This cover closes the opening through which a vehicle's battery slides out, and a fitter takes it right off by hand. Measured from the opening's centre, the opening in the 2 mm side wall is 480 mm wide and 160 high with 12 mm corner radii; behind each short edge a strip 100 mm long reaches 8 mm into the opening, level with the wall's inner face, and two quarter-turn latches with 22 mm barrels, flattened to 20 mm, grip these strips with cam noses centred 55 mm from their axes. It carries only its own weight and knocks from hands, stays indoors and dry, must lie flush with the wall, and is needed 200 times a year.

A flat plate is enough here, because the strips behind it set its depth and the latches hold it. It is laser cut from 2 mm DC01, as thick as the wall, so it lies flush; the edges are brushed to a 0.3 mm break for the fitter's hands, and it is powder coated.

The plate measures 476 × 156 mm with 10 mm corners, an even gap of 2 mm all round. The latches sit 185 mm from the centre, since 240 − 55 = 185 puts their cams on the strips. Their holes are 22.5 mm with flats at 20.2, so the barrels cannot turn.

Two feet, 20 mm wide, reach down across the lower gap and stand on the sill. They carry the 1.2 kg plate and keep the gap even while the latches are turned.

The model, in build123d:

```python
"""Battery cover."""

from functools import cache
from build123d import *

SKIN = 2
GAP = 2
EDGE_BREAK, SQUARE_HOLE = 0.3, 12  # large sheet that a hand meets has its cut edges brushed on the flat blank, but for holes under this size
DOOR_R = 12
LATCH_X = 185
LATCH_HOLE = 22.5
LATCH_FLATS = 20.2
BATTERY_COVER = (480, 160)


def level(z):
    """x and y at height z; it faces up."""
    return Plane.XY.offset(z)


def oblong(plane, w, h, r=0, spots=((0, 0),)):
    with BuildSketch(plane) as s:
        with Locations(*spots):
            RectangleRounded(w, h, r) if r else Rectangle(w, h)
    return s.sketch


def discs(plane, d, spots=((0, 0),)):
    with BuildSketch(plane) as s:
        with Locations(*spots):
            Circle(d / 2)
    return s.sketch


def flatted(plane, d, flats, spots=((0, 0),)):
    """Rounds with two flats, along the plane's x."""
    return discs(plane, d, spots) & oblong(plane, d + 1, flats, spots=spots)


def cut(sketch, depth):
    """Takes the sketch out of the piece, from its plane inward."""
    extrude(sketch, -depth, mode=Mode.SUBTRACT)


def break_edges(sheet, size):
    """Chamfers the cut edges on both sides of a sheet. Screw holes stay square, for their heads and clinch nuts; size 0 leaves the piece as cut."""
    beside = {}
    for face in sheet.faces():
        for edge in face.edges():
            beside.setdefault(edge, []).append(face)
    sides, rim = list(sheet.faces().sort_by(SortBy.AREA)[-2:]), []
    for face in sides:
        for edge in face.edges():
            other = next(f for f in beside[edge] if f != face)
            runs_on = other.normal_at(edge @ 0.5).dot(face.normal_at(edge @ 0.5)) > 0.99
            if runs_on and other not in sides:
                sides.append(other)
            elif not runs_on and not (edge.is_closed and 2 * edge.radius < SQUARE_HOLE):
                rim.append(edge)
    if size:
        chamfer(rim, size)


@cache
def make_battery_cover(edge=EDGE_BREAK):
    """Its origin is the middle of its opening; y points down and z outward."""
    w, h = BATTERY_COVER
    with BuildPart() as p:
        extrude(oblong(level(0), w - 2 * GAP, h - 2 * GAP, DOOR_R - GAP), -SKIN)
        extrude(oblong(level(0), 20, 2 * GAP, spots=[(s * LATCH_X, h / 2 - GAP) for s in (-1, 1)]), -SKIN)  # feet that stand on the sill
        cut(flatted(level(0), LATCH_HOLE, LATCH_FLATS, [(s * LATCH_X, 0) for s in (-1, 1)]), SKIN)
        break_edges(p.part, edge)
    return p.part


result = make_battery_cover()
```
